After a motor's coils are wound, each slot is still open toward the rotor. Design the piece that shuts it, so that no turn can come out and no bare path leads from wire to iron.

Heights are from the shaft's axis along the slot's middle. The slot's lining has two flaps at the mouth, with a 2.5 mm gap between them; their edges are at 21.55 mm. The nearest turns begin at 21.94 mm. At this height the slot is 5.2 mm wide inside its lining, which is 50.45 mm long. The piece is pushed in from one end, past the finished coils, and is potted later. The winding can reach 140 °C. Quantity: 48,000 a year, twelve in each motor.

There is 21.94 - 21.55 = 0.39 mm between flaps and turns, so the piece is a flat strip of film 0.35 mm thick. That is stiff enough to push, and it needs no forming beyond die-cutting.

At 5 mm wide it has 0.1 mm at each side of the slot. It laps each flap by about 1.2 mm, so a turn that presses on it pushes it against the flaps and can't lift an edge. It is as long as the lining, 50.45 mm. Its corners are rounded to 1 mm, so that they don't catch on the wire on the way in.

PET is the material. For 140 °C it has to be a film faced with aramid paper, as plain PET is good for 130 °C.

CAD program (FreeCAD, mm):

```python
"""Slot wedge. Pushed in after winding, between the coils and the liner's flaps, which it laps: it shuts the slot.
Drawn flat, with x along the slot from one end; z = 0 is the face on the flaps, 21.55 mm from the shaft's axis, and z points to the turns."""

import FreeCAD as App
import Part
from FreeCAD import Vector

SHEETS = 143
SHEET = 0.35
CORE_LONG = SHEETS * SHEET
LINER_PROUD = 0.2
WEDGE, WEDGE_WIDE = 0.35, 5


def rectangle(x0, x1, y0, y1, thick, radius=0):
    panel = Part.makeBox(x1 - x0, y1 - y0, thick, Vector(x0, y0, 0))
    if radius:
        corners = [e for e in panel.Edges if e.BoundBox.ZLength > thick / 2]
        panel = panel.makeFillet(radius, corners)
    return panel


LINER_LONG = CORE_LONG + 2 * LINER_PROUD

wedge = rectangle(0, LINER_LONG, -WEDGE_WIDE / 2, WEDGE_WIDE / 2, WEDGE, 1)

result = wedge
Part.show(result)
```
